This block joins a contest robot's plough and deck hinge to its circuit board. Datum: floor under the axle; x left, y rear, z up, mm.

- Board top: z 12. M3 screws from above reach threads at z 6.4–10.4, at (±32.5,−73.8), (−32.5,−58.6), (−13.4,−73.5). Pins, 2 mm, at (±25,−85.1).
- Inertial board on both right-hand screws: underside z 22.6, screw heads at z 25.6.
- Hinge: 4 mm tube at y −80.8, z 25.1, its screw entering from the left; deck knuckles of radius 3.7 at |x| 18.2–24.4.
- Plough's back: 52.8° slope through y −105.2, z 0.9; wings turn back 32.5° at |x| 24.6. M3 screws, measured up the slope: x ±12.7 at 28.6; x 0 at 22.9; wings, 10.1 outward, at 27.9.
- Sensor leads, under 2 high, |x| ≤ 35: y −80.4, −83.8.
- Controller starts at y −70.8, between x −10.3 and 37.9.
- Load: 100 N rearward on the plough, z 1.8.
- One needed.

One piece has to hold three sloping seats, a hinge and a sensor shelf, so I print it in PETG on the face that lies on the board.

The seats are cut on the plough's back planes and relieved at its bends, so that the flats bear. Flanged inserts lie flush in them. The plough bears on their brass heads, which keeps the screws' preload in metal.

The hinge lug is 35.4 mm wide and leaves 0.5 mm to each knuckle. Its 4.2 mm bore lets the tube turn. Cradles with 0.3 mm of play hold the knuckles near the axis until the tube is in, and a groove in the left cheek lets the screw's head pass.

The right shoulder rises to z 22.6 for the inertial board. The left post rises to 25.6, so the same screw length serves there. A groove and pockets 2 mm deep clear the sensor leads. The pins sit 4 mm deep and take the knock: 50 / (2 × 4) = 6 MPa each on average, and about five times that at the mouth, so a knock test has to settle it.

The model, in CadQuery:

```python
"""Front block."""

import math

import cadquery as cq

SIDES = (-1, 1)  # right, left
M3_CLEAR = 3.4
INSERT_D = 4.0
FLANGED_L, FLANGED_HEAD = 3.5, (5.5, 0.5)  # flanged insert: the plough bears on its head, so that a screw's pull stays in metal
DOWEL_D = 2.0
DOWEL_GRIP = 4.0
DOWELS = [(s * 25.0, -85.1) for s in SIDES]
BOARD_TOP = 12.0
EYE_Y, LAMP_Y, LINE_PITCH, EYES = -80.4, -83.8, 10.0, 8  # a row of detectors, and a lamp ahead of each gap
SHEET_T = 1.5
SLOPE = 52.8
WING_BEND = 32.5
EDGE_Y, EDGE_Z = -106.4, 1.8  # lower edge of the centre facet
FACET_W = 50.0
FACET_SCREWS = [(-12.7, 28.6), (12.7, 28.6), (0, 22.9)]
WING_SCREW = (10.5, 27.9)
PLOUGH_AT = cq.Location((0, EDGE_Y, EDGE_Z), (1, 0, 0), SLOPE)
WING_AT = {s: cq.Location((s * FACET_W / 2, 0, 0), (0, 1, 0), s * WING_BEND) for s in SIDES}
PLOUGH_HOLES = [cq.Location((x, u, 0)) for x, u in FACET_SCREWS] + [
    WING_AT[s] * cq.Location((s * WING_SCREW[0], WING_SCREW[1], 0)) for s in SIDES
]
PIVOT_Y, PIVOT_Z = -80.8, 25.1
KNUCKLE_R, KNUCKLE_IN, KNUCKLE_OUT = 3.7, 18.2, 24.4
LUG_BORE = 4.2
LEAD_IN = 0.4
BLOCK_X, BLOCK_REAR, FLANGE_REAR, FLANGE_T = 39.2, -77.8, -55.4, 3.0
SCREW_X, SCREW_FRONT, SCREW_PITCH = 32.5, -73.8, 15.2  # the pitch of a GY-521's holes
SCREW_REAR = SCREW_FRONT + SCREW_PITCH
STACK_SCREWS = [(s * SCREW_X, y) for y in (SCREW_FRONT, SCREW_REAR) for s in SIDES]
MIDDLE_SCREW, MIDDLE_TOP, MIDDLE_D = (-13.4, -73.5), 23.2, 6.4  # post and screw behind the hinge slot
SHOULDER_IN, SHOULDER_OUT = 28.5, 35.4
LUG_X, LUG_R, LUG_TOP, LUG_FALL, LUG_EDGE_R = 17.7, 3.3, 29.1, 20.0, 0.6
CRADLE_TOP, CRADLE_PLAY = 21.6, 0.3  # cradles hold the knuckles near the axis until the tube is in
BLOCK_NOSE = [(BLOCK_X, -83.6), (23.7, -96.0)]  # blunts the foot of the plough's seats
NOTCH_Z, CHEEK_Z = 20.7, 23.6
SPACER_H = 1.4
MCU_XY = (13.8, -56.8)
MCU_W = 28.0
MODULE_T = 1.6
IMU_Z = 22.6  # it lies on the shoulder, and its header stays clear of the socket's top
STACK_TOP = IMU_Z + MODULE_T + SPACER_H


def row(count, pitch):
    """Places along a line, evenly spaced about its middle."""
    return [(k - (count - 1) / 2) * pitch for k in range(count)]


LAMP_PLACES = [(x, LAMP_Y) for x in row(EYES - 1, LINE_PITCH)]


def both_sides(half):
    """An outline from its left half."""
    return half + [(-x, y) for x, y in reversed(half)]


def block(x, y, z):
    """A box between the limits x, y and z."""
    return (
        cq.Workplane("XY")
        .box(abs(x[1] - x[0]), abs(y[1] - y[0]), abs(z[1] - z[0]))
        .translate((sum(x) / 2, sum(y) / 2, sum(z) / 2))
    )


PLOUGH_SEATS = [PLOUGH_AT * hole * cq.Location((0, 0, -SHEET_T)) for hole in PLOUGH_HOLES]

nose, flange_top = BLOCK_NOSE[-1][1], BOARD_TOP + FLANGE_T
post_rear = MCU_XY[1] - MCU_W / 2 - 0.3  # clears the controller
board = cq.Workplane("XY", origin=(0, 0, BOARD_TOP))

front = (
    cq.Workplane("XY", origin=(0, 0, BOARD_TOP))
    .polyline(both_sides([(BLOCK_X, BLOCK_REAR), *BLOCK_NOSE]))
    .close()
    .extrude(NOTCH_Z - BOARD_TOP)
)

# Flange and shoulder on the right, which carry the inertial board
flange = (
    block((-BLOCK_X, -SHOULDER_IN), (BLOCK_REAR, FLANGE_REAR), (BOARD_TOP, flange_top))
    .edges("|Z and <X and >Y")
    .fillet(3)
)
root = (-SHOULDER_OUT, flange_top)
shoulder = (
    cq.Workplane("XZ", origin=(0, FLANGE_REAR, 0))
    .polyline([
        (-SHOULDER_IN, BOARD_TOP),
        (-SHOULDER_IN, IMU_Z),
        (-SHOULDER_OUT, IMU_Z),
        root,
        (1.5 - BLOCK_X, flange_top),
        (1.5 - BLOCK_X, BOARD_TOP),
    ])
    .close()
    .extrude(FLANGE_REAR - BLOCK_REAR)
    .edges(cq.selectors.NearestToPointSelector((root[0], (FLANGE_REAR + BLOCK_REAR) / 2, root[1])))
    .fillet(1.5)
)
front = front.union(flange).union(shoulder)

# Post for the left screw
post_x = SHOULDER_OUT - SCREW_X + 0.5
post = (
    block((SCREW_X - post_x, SCREW_X + post_x), (BLOCK_REAR - 1, post_rear), (BOARD_TOP, STACK_TOP))
    .edges("|Z")
    .fillet(2)
)
front = front.union(block((SHOULDER_IN, BLOCK_X), (BLOCK_REAR, post_rear), (BOARD_TOP, flange_top))).union(post)

# Post for the middle screw
middle_x, middle_y = MIDDLE_SCREW
middle_post = (
    cq.Workplane("XY", origin=(0, 0, BOARD_TOP))
    .moveTo(middle_x - MIDDLE_D / 2, BLOCK_REAR)
    .lineTo(middle_x + MIDDLE_D / 2, BLOCK_REAR)
    .lineTo(middle_x + MIDDLE_D / 2, middle_y)
    .threePointArc((middle_x, middle_y + MIDDLE_D / 2), (middle_x - MIDDLE_D / 2, middle_y))
    .close()
    .extrude(MIDDLE_TOP - BOARD_TOP)
)
front = front.union(middle_post)

# Cheeks behind the wings; the left one is grooved to let the pivot screw's head pass
for s in SIDES:
    front = front.union(block((s * SHOULDER_IN, s * (SHOULDER_OUT + 1)), (nose, BLOCK_REAR), (NOTCH_Z, CHEEK_Z)))
front = front.cut(cq.Workplane("YZ", origin=(0, PIVOT_Y, PIVOT_Z)).circle(2.9).extrude(BLOCK_X))

# Cradles under the knuckles
knuckle_w = KNUCKLE_OUT - KNUCKLE_IN
for x in (KNUCKLE_IN, -KNUCKLE_OUT):
    knuckle = (
        cq.Workplane("YZ", origin=(x, PIVOT_Y, PIVOT_Z))
        .circle(KNUCKLE_R + CRADLE_PLAY)
        .extrude(knuckle_w)
    )
    cradle = block((x, x + knuckle_w), (2 * PIVOT_Y - BLOCK_REAR, BLOCK_REAR), (NOTCH_Z, CRADLE_TOP))
    front = front.union(cradle.cut(knuckle))

# Hinge lug; its rounded ends lead the knuckles in
crown = (PIVOT_Y + LUG_R, PIVOT_Z + LUG_R * math.tan(math.radians(45 - LUG_FALL / 2)))
ridge = (crown[0] - (LUG_TOP - crown[1]) / math.tan(math.radians(LUG_FALL)), LUG_TOP)
lug = (
    cq.Workplane("YZ", origin=(-LUG_X, 0, 0))
    .polyline([(nose, BOARD_TOP), (crown[0], BOARD_TOP), crown, ridge, (nose, LUG_TOP)])
    .close()
    .extrude(2 * LUG_X)
    .edges("|X")
    .edges("not (<Y or >Y or <Z)" if False else "not (<Y or <Z)")
    .fillet(LUG_R)
    .faces("<X or >X")
    .edges("not (<Y or <Z)")
    .fillet(LUG_EDGE_R)
    .cut(cq.Workplane("YZ", origin=(-LUG_X, PIVOT_Y, PIVOT_Z)).circle(LUG_BORE / 2).extrude(2 * LUG_X))
    .faces("<X or >X")
    .edges("%CIRCLE")
    .edges(cq.selectors.RadiusNthSelector(0))
    .chamfer(LEAD_IN)
)
front = front.union(lug)

# Seats for the plough's three facets, relieved at its bends
facets = [cq.Location((0, 0, -SHEET_T))]
facets += [WING_AT[s] * cq.Location((0, 0, -SHEET_T)) for s in SIDES]
facets += [
    cq.Location((s * FACET_W / 2, 0, 0), (0, 1, 0), s * WING_BEND / 2) * cq.Location((0, 0, -SHEET_T - 0.4))
    for s in SIDES
]
for facet in facets:
    front = front.cut(cq.Workplane(cq.Plane(PLOUGH_AT * facet)).rect(200, 200).extrude(100))
for seat in PLOUGH_SEATS:
    for d, depth in (FLANGED_HEAD, (INSERT_D, FLANGED_L + 0.5), (M3_CLEAR, FLANGED_L + 2)):
        front = front.cut(cq.Workplane(cq.Plane(seat)).circle(d / 2).extrude(-depth))
front = front.cut(
    cq.Workplane("XY").pushPoints([*STACK_SCREWS[:3], MIDDLE_SCREW]).circle(M3_CLEAR / 2).extrude(STACK_TOP)
)

# Groove and pockets over the line sensor's leads, and seats for the dowels
groove = cq.Workplane("XY", origin=(0, EYE_Y, BOARD_TOP)).slot2D((EYES - 1) * LINE_PITCH + 6, 3).extrude(2)
pockets = (
    board.pushPoints([(x, (EYE_Y + y) / 2 - 0.75) for x, y in LAMP_PLACES])
    .rect(5.6, EYE_Y - LAMP_Y + 1.5)
    .extrude(2)
    .edges("|Z")
    .fillet(1.4)
)
dowels = cq.Workplane("XY", origin=(0, 0, BOARD_TOP)).pushPoints(DOWELS).circle(DOWEL_D / 2).extrude(DOWEL_GRIP)
front = front.cut(groove).cut(pockets).cut(dowels)

result = front
```
